- Carries one propeller of a toy quadcopter and the gear that turns it; used outdoors.
- Datum: shaft axis, z up from the ground, mm.
- Lower bush: bore 1.5, z 3.5 to 5.0, over an oil hole. The shaft's end must not rub.
- Upper bush: bore 2.5, z 10.5 to 12.5.
- Plastic gear: bore 1.72, z 5.0 to 10.3. It goes on from below and needs a positive stop at z 10.3.
- Arm housing: top at z 13.5.
- Propeller: hexagonal socket 2.66 across flats, z 14.0 to 18.5, held from above by an M1.6 x 3 screw through a 0.9 web. Owners change it.
- Loads: 3.2 mN m peak, 0.36 N lift, 15,700 rpm.
- 400,000 a year.

A hexagon on top of thinner round steps is a headed shape, and at 400,000 a year cold heading wastes little wire. Stainless 304 needs no plating that would upset the bearing fits.

The journals are ground to 1.46 and 2.46 mm, 0.04 mm under their bushes. The tip ends at z 3.75, free above the oil hole. Between the journals a 1.8 mm knurl bites into the gear's 1.72 mm bore, and the step up to 2.46 mm is the gear's stop.

Torque is no difficulty: 16 x 3.2 / (π x 1.8³) = 2.8 MPa at the knurl. The bushes and the screw set the sizes.

The head is 2.6 mm across flats and 4.6 mm long. It starts at z 13.9, 0.4 mm above the arm, and fills the propeller's socket. It is tapped M1.6 for 2.7 mm, and the screw uses 2.1 mm of that. At least 0.5 mm of steel remains around the thread.

CAD program (CadQuery, mm):

```python
"""Rotor shaft."""

import math
import cadquery as cq

UPPER_BUSH, LOWER_BUSH = (2.5, 4, 2), (1.5, 3, 1.5)  # bore, outside, length
UPPER_BUSH_Z = 10.5
LOWER_BUSH_Z = 3.5
END_PLAY = 0.2
BUSH_PLAY = 0.04
CROWN_FOOT = LOWER_BUSH_Z + LOWER_BUSH[2]
CROWN_TOP = UPPER_BUSH_Z - END_PLAY
KNURL_D, HEX_AF, HEX_Z0, HEX_Z1, SHAFT_Z0 = 1.8, 2.6, 13.9, 18.5, 3.75
PROP_SCREW = 1.6
PROP_PITCH = 0.35
TAP_DEPTH = 2.7
TAP_DRILL_DEPTH = 3.4

KNURL_Z0 = CROWN_FOOT + 0.55


def shaft_profile(stock=0.0):
    """(radius, z) from the tip to the underside of the head; stock is left on the journals for grinding. The crown gear is pressed up to the square shoulder."""
    low, high = (LOWER_BUSH[0] - BUSH_PLAY) / 2 + stock, (UPPER_BUSH[0] - BUSH_PLAY) / 2 + stock
    return [
        (0, SHAFT_Z0),
        (low - 0.15, SHAFT_Z0),
        (low, SHAFT_Z0 + 0.2),
        (low, KNURL_Z0 - 0.3),
        (KNURL_D / 2, KNURL_Z0),
        (KNURL_D / 2, CROWN_TOP),
        (high, CROWN_TOP),
        (high, HEX_Z0),
    ]


def make_rotor_shaft():
    shaft = (
        cq.Workplane("XZ")
        .polyline([*shaft_profile(), (0, HEX_Z0)])
        .close()
        .revolve(360, (0, 0, 0), (0, 1, 0))
    )
    head = (
        cq.Workplane("XY", origin=(0, 0, HEX_Z0))
        .polygon(6, HEX_AF / math.cos(math.radians(30)))
        .extrude(HEX_Z1 - HEX_Z0)
    )
    return (
        shaft.union(head)
        .faces(">Z").workplane(origin=(0, 0, HEX_Z1))
        .hole(PROP_SCREW, TAP_DEPTH)
        .faces(">Z").workplane(origin=(0, 0, HEX_Z1))
        .hole(PROP_SCREW - PROP_PITCH, TAP_DRILL_DEPTH)
    )


result = make_rotor_shaft()
```
